Under the floor of a bicycle basket, this part ties two rack fittings to the frame. It spans the floor ring, whose inner faces are 230 mm apart; the ring is 6 mm rod of 6061-T4, and the frame is not heat-treated after joining. From the centre, with y along the span, the fittings take M5 screws at (±52, 103.5) and (±52, -88.5) mm; each covers 117 mm in x and 28 mm in y, centred at y = ±96. The floor boards rest on the other face and may load it with 150 N between the fittings. A lift of 300 N is shared by the four screws. The part may weigh 170 g at most. It gets wet, and 20,000 are made a year.

The plate is 6061-T4 strip, 3 mm thick, so it welds to the ring and needs no later treatment. At 122 mm wide it backs the whole length of each fitting and leaves 6.25 mm outside the screw holes, a little over two thicknesses, so they punch cleanly.

A solid plate would weigh about 227 g. An opening of 61 x 170 mm brings it to 143 g and leaves two side strips of 30.5 mm. With 150 N spread over the 192 mm between the fittings, the strips see 150 x 192 / 8 / 91.5 = 39 MPa, against a yield of 110 MPa.

The opening stops 30 mm short of each end. There the plate stays whole across its width under all but the inner 3 mm of each fitting, and offers the full 122 mm to the weld. Four 5.5 mm holes clear the M5 screws.

CAD program (OpenSCAD, mm):

```openscad
// Adapter plate.

$fn = 96;

eps = 0.01;

sides = [-1, 1];
m5_hole = 5.5;
wire = 6;
base_w = 236;
strap_t = 3;
strap_l = base_w - wire;
plate_w = 122;
opening_w = 61;
opening_l = 170;  // the ends of the opening lie under the rack fittings
opening_r = 3;
bar_pitch = 191;
housing_y = (bar_pitch + 1) / 2;  // from the plate's centre to each fitting's; the fittings stand 1 mm further apart than the rack's bars
pad_y = 7.5;
mount_x = 52;
mounts = [for (s = sides) [s * mount_x, pad_y]];
plate_holes = [for (t = sides, m = mounts) [m[0], t * housing_y + m[1]]];

module opening() {
    translate([0, 0, -eps])
        linear_extrude(strap_t + 2 * eps)
            offset(r = opening_r)
                square([opening_w - 2 * opening_r, opening_l - 2 * opening_r], center = true);
}

difference() {
    translate([-plate_w / 2, -strap_l / 2, 0])
        cube([plate_w, strap_l, strap_t]);
    opening();
    for (p = plate_holes)
        translate([p[0], p[1], -eps])
            cylinder(d = m5_hole, h = strap_t + 2 * eps);
}
```
